Customers screw shelves to the aluminium mast of a delivery robot and move them often. The mast's wall is only 3 mm thick, so something behind it must take the screws. There are two columns of screw holes, each with its own piece: 1,000 a year.

- Channel behind the wall: 41.2 mm wide, 5.6 mm deep, 791 mm long, open at the top.
- Shelf screws: M5, in groups of four on 15 mm across × 20 mm high. The groups are centred 217, 317, 417 and 617 mm above the mast's foot.
- Load: 10 kg on a shelf, centred 200 mm out and shared by two columns, so about 245 N pull on each upper screw.
- Foot screws: four M5 on the same pattern, centred 17 mm up. They pass through to a steel bar behind and must not bind.

Single nuts would get lost in the channel whenever a shelf is moved. One long strip holds all sixteen threads of a column in place and slides in from the top.

It is S235, 40 × 5 mm, so it runs with about 0.6 mm of play on each side and in depth. Five millimetres give an M5 screw six turns of thread, plenty for a pull of 245 N and for many refittings. It is laser cut, drilled and tapped in a jig so that the groups line up with the mast's holes, and zinc plated.

The strip ends at 640 mm, 13 mm above the highest thread, as nothing further up needs it. At the foot, four 6.5 mm holes let the M5 screws pass freely; these screws also keep the strip at its height. Corners chamfered by 2 mm help it into the channel.

CAD program (build123d, mm):

```python
"""Nut strip."""

from build123d import *

SIDES = (-1, 1)  # left, right; or lower, upper
SHELF_GROUP = (15, 20)
SHELF_ROWS = (217, 317, 417, 617)
FOOT_ROW = 17
STRIP_W = 40
STRIP_T = 5
STRIP_L = 640
FOOT_HOLE = 6.5


def grid(x, y, dx, dy):
    """The four corners of a dx by dy pattern about x, y."""
    return [(x + i * dx / 2, y + j * dy / 2) for i in SIDES for j in SIDES]


STRIP_TAPS = [p for z in SHELF_ROWS for p in grid(0, z, *SHELF_GROUP)]

with BuildPart() as strip:
    with BuildSketch() as outline:
        Rectangle(STRIP_W, STRIP_L, align=(Align.CENTER, Align.MIN))
        chamfer(outline.vertices(), 2)
        with Locations(*grid(0, FOOT_ROW, *SHELF_GROUP)):
            Circle(FOOT_HOLE / 2, mode=Mode.SUBTRACT)
        with Locations(*STRIP_TAPS):
            Circle(2.5, mode=Mode.SUBTRACT)
    extrude(amount=STRIP_T)

result = strip.part
```
